This gear drives a crane along a fixed rack.

- Rack: straight teeth, module 4, pressure angle 20°, 40 wide. The drive can be shifted to set the mesh.
- Shaft: 40 diameter with a shoulder of 55. From the shoulder it is 42 long; an end washer must clamp the gear, not the shaft.
- Keys: two, opposite each other, 12 wide and 40 long, standing 3 above the shaft.
- Torque: 361 N m steadily, 650 N m at peak, in both directions.
- Rack force: at least 9.0 kN at the steady torque.
- Life: ten years of two-shift work, greased, with dust about.
- Quantity: 40 a year.

Force sets the size: 361 / 9,000 = 0.040 m, so the pitch radius may not pass 40 and module 4 allows 20 teeth at most. Below 18 the hob would undercut the roots. I take 20.

At 9.0 kN the root stress is 9,000 / (40 x 4 x 0.32) = 176 MPa, and 316 MPa at peak. Constant reversal and dust ask for a hard surface over a tough core, so the gear is 16MnCr5: turned, broached, hobbed, case-hardened and ground.

It is 44 wide, so it overlaps the rack by 2 a side and stands 2 beyond the shaft's end for the washer.

Two keys share the peak torque at about 135 MPa; a single key would see twice that. Both keyways lie under teeth and leave 11.7 of steel to the root circle. The teeth are thinned for 0.2 of backlash, and the bore has 1 mm lead-ins.

The model, in CadQuery:

```python
"""Travel pinion."""

import math
import cadquery as cq

MODULE, TEETH, PINION_W = 4, 20, 44
SHAFT, KEY_W, KEY_H, KEY_DEEP = 40, 12, 8, 5  # keys DIN 6885 B
PRESSURE_ANGLE, BACKLASH, ROOT_R = 20, 0.2, 0.2  # the root radius in modules
LEAD_IN = 1
KEY_ROOM = 0.3
KEYWAY_R = 0.5

PITCH_RADIUS = TEETH * MODULE / 2
KEYWAY_REACH = SHAFT / 2 + KEY_H - KEY_DEEP + KEY_ROOM


def turned(point, angle):
    """The point turned about the origin, the angle in radians."""
    x, y = point
    return x * math.cos(angle) - y * math.sin(angle), x * math.sin(angle) + y * math.cos(angle)


def flank():
    """Root fillet and involute of the gap on the x axis, as the hob generates them."""
    m, r, alpha = MODULE, PITCH_RADIUS, math.radians(PRESSURE_ANGLE)
    half, nose = m * math.pi / 4 + BACKLASH / 2, ROOT_R * m
    deep = 1.25 * m - nose

    def cut(side, depth, normal):
        ahead = depth / math.tan(normal)
        return turned((r - depth, ahead), -(ahead - side) / r)

    corner = half - deep * math.tan(alpha) - nose / math.cos(alpha)
    root = [cut(corner + nose * math.cos(a), deep + nose * math.sin(a), a) for a in (math.radians(a) for a in (90, 65, 45, 33, 25, PRESSURE_ANGLE))]
    low = deep + nose * math.sin(alpha)
    high = math.sin(alpha) * (r * math.sin(alpha) - math.sqrt((r + m) ** 2 - (r * math.cos(alpha)) ** 2))
    depths = [low + (high - low) * share for share in (0, 0.3, 0.45, 0.6, 0.75, 0.9, 1)]
    return root, [cut(half - depth * math.tan(alpha), depth, alpha) for depth in depths]


def toothed_disc(bore):
    """A tooth stands on the x axis."""
    root, involute = flank()
    step, r = 2 * math.pi / TEETH, PITCH_RADIUS
    mirrored = lambda points: [(x, -y) for x, y in reversed(points)]
    start = mirrored(involute)[0]
    disc = cq.Workplane("XY").circle(bore / 2).moveTo(*turned(start, step / 2))
    for k in range(TEETH):
        angle = (k + 0.5) * step
        place = lambda points: [turned(p, angle) for p in points]
        disc = (
            disc.spline(place(mirrored(involute)[1:]), includeCurrent=True)
            .spline(place(mirrored(root)[1:]), includeCurrent=True)
            .threePointArc(turned((r - 1.25 * MODULE, 0), angle), turned(root[0], angle))
            .spline(place(root[1:]), includeCurrent=True)
            .spline(place(involute[1:]), includeCurrent=True)
            .threePointArc(turned((r + MODULE, 0), angle + step / 2), turned(start, angle + step))
        )
    return disc.close()


def pinion():
    """Its two keyways lie under teeth."""
    keyways = (
        cq.Workplane("XY")
        .box(2 * KEYWAY_REACH, KEY_W, PINION_W, centered=(True, True, False))
        .edges("|Z")
        .fillet(KEYWAY_R)
    )
    return (
        toothed_disc(SHAFT)
        .extrude(PINION_W)
        .edges("%CIRCLE")
        .filter(lambda e: math.isclose(e.radius(), SHAFT / 2))
        .chamfer(LEAD_IN)
        .cut(keyways)
    )


result = pinion()
```
